- Part of a rope lock: it swings in a housing and gives a jaw something to press a 4 mm rope against.
- Datum: the jaw's rivet. The lever's own pivot is 18 mm away; both rivets are 6 mm.
- The housing is 16 mm wide inside.
- The jaw straddles the lever, with ears 16 mm apart inside. Its bridge crosses through the lever, 9 to 11 mm from the rivet and 9 mm long; along its own direction it runs from 1 to 10 mm past the rivet.
- The bridge's direction turns from 34 to 78 degrees off the line from pivot to rivet, and the lever must stop it at both ends.
- The jaw's shoe is 10 mm wide. Fully shut, it reaches 18.9 mm from the rivet, measured square to the face that backs the rope; about 1 mm should remain there.
- Pinch: 300 N in use, perhaps 1,900 N in a snatch.
- The rope runs through under tension and must not fray. 60,000 a year.

The rope needs a backing face and the jaw needs two bearings, and a U round the rope gives both. Its web is the anvil, 20 mm from the jaw's rivet, so 1.1 mm is left when the jaw meets its stop.

The U is 15.2 mm wide outside, with 0.4 mm on each side in the housing. Inside it has 11.2 mm, which clears the 10 mm shoe. Both ends of the anvil flare away by 60 degrees, so a rope that runs straight through meets bent faces and no cut edge. The flares are only 7.2 mm wide, though: hauled to one side, the rope rubs on the cut ends of the U's sides, and sharp edges there would fray it. So the die coins their inner edges, beside the flares, to a radius of 0.5 mm. The coining reaches 6 mm down from the anvil's face, 2 mm more than the rope is thick.

A slot in each side lets the jaw's bridge through, and its ends are the two stops. Between rivet hole and slot 3.3 mm of wall remains.

The material is 2 mm S355MC. At 1,900 N the flat of the anvil alone, 9 by 2 mm across 11.2 mm, would see some 440 MPa even with its ends held fast, which passes the yield of S355MC too; the flares stiffen it, and a snatch test must show that it stays straight. It is formed in a progressive die, tumbled to round the edges, and powder coated.

The model, in FreeCAD:

```python
"""Lock lever."""

from math import atan2, cos, degrees, radians, sin, tan
import FreeCAD as App
import Part
from FreeCAD import Vector

AXLE_D = 6
PLAY = 0.3  # of a rivet in its hole
TOOTH_R = 1.2
LEVER_L = 40
JAW_AT = 18
LEVER_OUT, LEVER_T, LEVER_R = 15.2, 2, 2
BELLY, HEEL, WAIST, CHIN_W, CHIN_H = 9, 6.5, 11.5, 10, 14
ANVIL_TILT, ANVIL_AT, ANVIL_FROM, ANVIL_TO = 22, 20, 2, 11  # from the jaw's rivet
FLARE_ANGLE, FLARE_L = 60, 4  # at both ends of the anvil, for the rope
COIN_R, COIN_DEEP = 0.5, 6  # of the sides' inner edges beside the flares, for a rope hauled to one side; the depth is from the anvil's face
BOSS_R, JAW_OPEN, JAW_SHUT = 6.5, -14, 30.3  # the slot for the jaw's bridge: its wall round the rivet, and its two stops
JAW_ANGLE = 48
JAW_DROP = 11
JAW_FRONT = 10


def step(point, length, angle):
    """The point that lies length further on, at angle degrees."""
    return point[0] + length * cos(radians(angle)), point[1] + length * sin(radians(angle))


def both_sides(half):
    """Corners that lie to the right of x = 0, led by their mirror image."""
    return [(-c[0], *c[1:]) for c in half[::-1] if c[0]] + half


def rounded(corners):
    """A face through corners (x, y) or (x, y, radius)."""
    points = [Vector(c[0], c[1], 0) for c in corners]
    bends = []
    for corner, before, point, after in zip(corners, points[-1:] + points, points, points[1:] + points[:1]):
        if len(corner) == 3:
            radius = corner[2]
            back, on = (before - point).normalize(), (after - point).normalize()
            half = back.getAngle(on) / 2
            reach = radius / tan(half)
            middle = point + (back + on).normalize() * (radius / sin(half) - radius)
            bends.append((point + back * reach, middle, point + on * reach))
        else:
            bends.append((point,))
    edges = []
    for last, bend in zip(bends[-1:] + bends, bends):
        edges.append(Part.LineSegment(last[-1], bend[0]).toShape())
        if len(bend) == 3:
            edges.append(Part.Arc(*bend).toShape())
    return Part.Face(Part.Wire(edges))


def folded(corners, thickness):
    """The section of a sheet whose middle runs through corners; each inner one is (x, y, inside radius)."""
    ways = [atan2(b[1] - a[1], b[0] - a[0]) for a, b in zip(corners, corners[1:])]
    sides = {1: [], -1: []}
    for corner, come, go in zip(corners, ways[:1] + ways, ways + ways[-1:]):
        turn = atan2(sin(go - come), cos(go - come))
        for side, points in sides.items():
            point = step(corner, side * thickness / 2 / cos(turn / 2), degrees(come + turn / 2) + 90)
            points.append((*point, corner[2] + thickness * (side * turn < 0)) if turn else point)
    return rounded(sides[-1] + sides[1][::-1])


def channel(width, height, thickness, radius):
    """The section of a U that hangs under y = 0."""
    x = (width - thickness) / 2
    return folded(both_sides([(x, -thickness / 2, radius), (x, -height)]), thickness)


def on_lever(x, z, *radius):
    """A place given from the lever's pivot, x toward the jaw's rivet and z square to that.

    The result is in the lever's own axes: from the jaw's rivet, x along the anvil and z toward it.
    """
    return *step(step((0, 0), x - JAW_AT, ANVIL_TILT), z, ANVIL_TILT + 90), *radius


def on_jaw(turn, x, z, radius):
    """A place on the jaw when it has turned so far, in the lever's own axes."""
    return *step(step((0, 0), x, JAW_ANGLE + ANVIL_TILT + turn), z, JAW_ANGLE + ANVIL_TILT + turn + 90), radius


SLOT = [on_jaw(0, -JAW_FRONT / 2, -BOSS_R, 3), on_jaw(0, BOSS_R * tan(radians(JAW_SHUT / 2)), -BOSS_R, BOSS_R), on_jaw(JAW_SHUT, JAW_FRONT, -BOSS_R, TOOTH_R),
        on_jaw(JAW_SHUT, JAW_FRONT, -JAW_DROP - 2, 1.5), on_jaw(JAW_OPEN, JAW_FRONT + 2.5, -JAW_DROP, 1.5), on_jaw(JAW_OPEN, JAW_FRONT / 2, -JAW_DROP, 1.5)]
LEVER_SIDE = [(ANVIL_FROM, ANVIL_AT - LEVER_R - 1, 1), on_lever(JAW_AT, WAIST, 8), on_lever(-HEEL, HEEL, HEEL - 0.5), on_lever(-HEEL, -BELLY, HEEL), *SLOT,
              on_lever(LEVER_L - CHIN_W, -BELLY, 1.5), on_lever(LEVER_L, -BELLY, 3), on_lever(LEVER_L, CHIN_H - BELLY, 3), (ANVIL_TO, ANVIL_AT - LEVER_R - 1, 1)]
FLARE_W, FLARE_IN = LEVER_OUT - 2 * (LEVER_T + LEVER_R), (LEVER_R + LEVER_T / 2) * tan(radians(FLARE_ANGLE / 2))
ANVIL_ENDS = [(ANVIL_FROM - FLARE_IN, ANVIL_AT + LEVER_T / 2, LEVER_R), (ANVIL_TO + FLARE_IN, ANVIL_AT + LEVER_T / 2, LEVER_R)]
ANVIL = [step(ANVIL_ENDS[0], FLARE_L, 180 - FLARE_ANGLE), *ANVIL_ENDS, step(ANVIL_ENDS[1], FLARE_L, FLARE_ANGLE)]

top = ANVIL_AT + LEVER_T
side = rounded([(ANVIL_FROM, top), *LEVER_SIDE, (ANVIL_TO, top)])
blank = (
    side.rotated(Vector(0, 0, 0), Vector(1, 0, 0), 90)
    .translated(Vector(0, LEVER_OUT, 0))
    .extrude(Vector(0, -2 * LEVER_OUT, 0))
)
for x, z in [(0, 0), on_lever(0, 0)]:
    blank = blank.cut(Part.makeCylinder((AXLE_D + PLAY) / 2, 2 * LEVER_OUT, Vector(x, -LEVER_OUT, z), Vector(0, 1, 0)))
anvil = (
    folded(ANVIL, LEVER_T)
    .rotated(Vector(0, 0, 0), Vector(1, 0, 0), 90)
    .translated(Vector(0, FLARE_W / 2, 0))
    .extrude(Vector(0, -FLARE_W, 0))
)
bent = (
    channel(LEVER_OUT, top + LEVER_L, LEVER_T, LEVER_R)
    .rotated(Vector(0, 0, 0), Vector(1, 1, 1), 120)  # x to y, y to z
    .translated(Vector(-LEVER_L, 0, top))
    .extrude(Vector(2 * LEVER_L, 0, 0))
    .common(blank)
)
# only the part round the rope is coined, so that the slot keeps its full edges
round_rope = Part.makeBox(2 * LEVER_L, 2 * LEVER_OUT, LEVER_L, Vector(-LEVER_L, -LEVER_OUT, ANVIL_AT - COIN_DEEP))
coined = bent.common(round_rope)
inner_edges = [
    min(coined.Edges, key=lambda edge: edge.CenterOfMass.distanceToPoint(Vector(x, 0, ANVIL_AT)))
    for x in (ANVIL_FROM, ANVIL_TO)
]
coined = coined.makeFillet(COIN_R, inner_edges)  # runs on down both sides; the anvil fills it again between the flares
lever = coined.fuse(bent.cut(round_rope)).fuse(anvil).removeSplitter()

result = lever
Part.show(result)
```
